Fifty-nine loose 2 mm balls act as air valves in a gripper plate. Something thin must keep them in without blocking the air.

Requirements, from the plate's centre:
- Chambers 2.3 mm wide, 2.5 mm at the mouth, flush with the plate's face. Columns are 4.5 mm apart from x = −18 to 18, rows 4.1 mm apart from y = −12.3 to 12.3. Rows at ±4.1 and ±12.3 are shifted +0.5 mm in x, the other three −0.5 mm.
- No chambers at (−14, ±8.2) and (13, ±8.2), where 3.6 mm posts pass through. A 1.5 mm pin passes at (6.25, 6.6).
- A ball at rest must leave an air way and must not touch the filter mesh, which lies 0.1 mm beyond this part.
- Soft foam, 42 × 30 mm like the plate, presses this part flat and should close round its edge. The plate's face has a 0.25 mm chamfer all round.
- Dry air, −80 kPa, blow-off pulses. 1,000 a year.

A ball plugs any round hole that is small enough to stop it. I therefore give each chamber a slot, 2.2 mm long and 0.8 mm wide. The ball rests on the two long edges and covers only the middle, so both ends stay open.

The ball sinks 0.08 mm into the slot. Polyester film 0.25 mm thick keeps it well short of the mesh, and still lies flat under the foam.

The film is die cut, with slots, holes and outline in one flat blank. The outline is 41.2 × 29.2 mm, which leaves the foam a 0.4 mm rim of the plate all round. Only the inner 0.15 mm of that rim is flat; the other 0.25 mm is the plate's chamfer. Holes of 4 mm clear the posts by 0.2 mm all round, and a 1.8 mm hole clears the pin. The pin is off both centre lines, so the slots can only lie over their own chambers.

As drawn, the film does not surely let the foam close round its edge. It can shift 0.15 mm on the pin, and then no flat is left on one side. The outline must shrink to 40.6 × 28.6 mm, and so must every layer between film and foam. That leaves 0.45 mm of flat, or 0.3 mm after the shift, and the film still reaches at least 0.4 mm past the mouths of the outermost chambers.

CAD program (CadQuery, mm):

```python
"""Retainer screen. A film that stops the balls short of the mesh; the foam presses it flat on the plate round every chamber"""

import cadquery as cq

COLUMNS, ROWS = 9, 7
PITCH_X, PITCH_Y, STAGGER = 4.5, 4.1, 1
SCREW_COLUMNS, SCREW_ROWS = (1, 7), (1, 5)
KEY_X, KEY_Y = 6.25, 6.6
KEY_HOLE_D = 1.8
POST_D = 3.6
SCREEN_L, SCREEN_W, SCREEN_R, SCREEN_T = 41.2, 29.2, 1, 0.25
SCREEN_PLAY = 0.2  # round each post
SLOT_L, SLOT_W = 2.2, 0.8  # over each chamber: a ball at rest leaves both ends open


def place(column, row):
    return (column - (COLUMNS - 1) / 2) * PITCH_X + (-1) ** row * STAGGER / 2, (row - (ROWS - 1) / 2) * PITCH_Y


SCREWS = [place(c, r) for r in SCREW_ROWS for c in SCREW_COLUMNS]
CELLS = [place(c, r) for r in range(ROWS) for c in range(COLUMNS) if place(c, r) not in SCREWS]
KEY = (KEY_X, KEY_Y)


def pack_blank(thickness):
    """The screen's outline, with the holes for the posts and the key pin"""
    return (
        cq.Workplane("XY")
        .box(SCREEN_L, SCREEN_W, thickness, centered=(True, True, False))
        .edges("|Z")
        .fillet(SCREEN_R)
        .pushPoints(SCREWS)
        .circle(POST_D / 2 + SCREEN_PLAY)
        .cutBlind(thickness)
        .pushPoints([KEY])
        .circle(KEY_HOLE_D / 2)
        .cutBlind(thickness)
    )


blank = pack_blank(SCREEN_T)
slots = cq.Workplane("XY").pushPoints(CELLS).slot2D(SLOT_L, SLOT_W, 90).extrude(SCREEN_T)
screen = blank.cut(slots)

result = screen
```
